The hub joins a prosthetic hand's chassis to its friction wrist and lets the wiring through. Heights are from the bush's thrust face, positive toward the hand; y points to the back of the hand.

- Bush: bore 17.965 mm once pressed, from 0 to -6.7; thrust face 32 mm across.
- Friction washer from -7 to -8, with an 18.2 mm hole and flats 16.2 mm apart; it must turn with the hub.
- Disc spring below it, then an M18 x 1 nut from -9.2 to -12.2, set to 830 N.
- A connector 12.8 mm across stands inside, up to -9.3. Above it an 11 mm passage must stay clear.
- Chassis foot at +4.5, from y = -10.5 to +9, with a 14 mm pilot bore 3 mm deep and M3 screws at x = ±12, y = ±3.5.
- A 3.02 mm stop pin at y = +18.2, pressed in.
- Bending 7.4 N m, pull 78 N. Keep it light.
- 300 needed yearly.

One turned piece keeps spigot, thrust flange and chassis pilot on one axis. I use 7075-T6, since the thread and the flats sit on a thin tube.

The spigot is 17.9 mm, about 0.065 mm under the pressed bush. Two flats 16 mm apart drive the washer. The bore is 11.5 mm for the wires and opens to 13.4 mm round the connector, which leaves 1.3 mm of wall behind the flats.

The flange is 42 mm across and 4.5 mm thick, so the M3 screws get 4 mm of thread. Only the strip under the chassis foot needs that. Outside it I mill 2.2 mm away to save mass, but leave a 7 mm rib out to the stop pin, which is pressed in 3 mm deep, more than the thinned flange has. The pilot, 13.96 x 2.5 mm, centres the chassis without reaching the bottom of its bore.

The part in CadQuery (millimetres):

```python
"""Wrist hub. The bush's thrust face, height 0 in the brief, is at z = 14 here; z points toward the hand."""

import cadquery as cq

CHASSIS_FRONT = -10.5
POST_Y = 9
FOOT_Z = (18.5, 24.5)
CORNER_R = 3.3
WRIST_SCREWS = [(x, y) for x in (-12, 12) for y in (-3.5, 3.5)]
RING_TOP = 13
SPIGOT_D = 18
SPIGOT_END = 1.8
SPIGOT_FLATS = 16
SPIGOT_PLAY = 0.1  # pressing the bush closes its bore by 0.035, which leaves 0.065 to run in
FLANGE_D = 42
THRUST_T = 1
FLANGE_RELIEF, FLANGE_RIB = 2.2, 7  # the flange is thinned, except under the chassis and along a rib to the stop pin
PILOT_D = 14
PILOT_H = 2.5
HUB_BORE = 11.5
HUB_ROOM_D = 13.4
HUB_ROOM_TOP = 5.5
WRIST_BUSH_L = 5.7
PILOT_PLAY = 0.04
WRIST_EDGE = 0.4
FLATS_TOP = RING_TOP - WRIST_BUSH_L
WRIST_STOP_R = 18.2


def disc(diameter, low, high):
    return cq.Workplane("XY", origin=(0, 0, low)).circle(diameter / 2).extrude(high - low)


flange = RING_TOP + THRUST_T
spigot = disc(SPIGOT_D - SPIGOT_PLAY, SPIGOT_END, flange).faces("<Z").edges().chamfer(WRIST_EDGE)
plate = disc(FLANGE_D, flange, FOOT_Z[0]).edges("%CIRCLE").chamfer(WRIST_EDGE)
pilot = disc(PILOT_D - PILOT_PLAY, FOOT_Z[0], FOOT_Z[0] + PILOT_H).faces(">Z").edges().chamfer(WRIST_EDGE)
hub = spigot.union(plate).union(pilot)

hub = hub.cut(disc(HUB_BORE, 0, FOOT_Z[1])).cut(disc(HUB_ROOM_D, 0, HUB_ROOM_TOP))

flats = (  # flats that turn the friction washer
    cq.Workplane("XY")
    .pushPoints([(-SPIGOT_FLATS / 2 - 2, 0), (SPIGOT_FLATS / 2 + 2, 0)])
    .rect(4, SPIGOT_D)
    .extrude(FLATS_TOP)
)
hub = hub.cut(flats)

relief_z = FOOT_Z[0] - FLANGE_RELIEF
relief = (
    cq.Workplane("XY", origin=(FLANGE_RIB / 2, POST_Y, relief_z))
    .box(FLANGE_D, FLANGE_D, FLANGE_RELIEF, centered=False)
    .edges("|Z")
    .fillet(CORNER_R)
)
front_relief = cq.Workplane("XY", origin=(0, CHASSIS_FRONT - FLANGE_D, relief_z)).box(
    2 * FLANGE_D, FLANGE_D, FLANGE_RELIEF, centered=(True, False, False)
)
hub = hub.cut(relief).cut(relief.mirror("YZ")).cut(front_relief)

screws = cq.Workplane("XY", origin=(0, 0, flange)).pushPoints(WRIST_SCREWS).circle(1.5).extrude(5)
stop = cq.Workplane("XY").center(0, WRIST_STOP_R).circle(1.5).extrude(FOOT_Z[1])
hub = hub.cut(screws).cut(stop)

result = hub
```
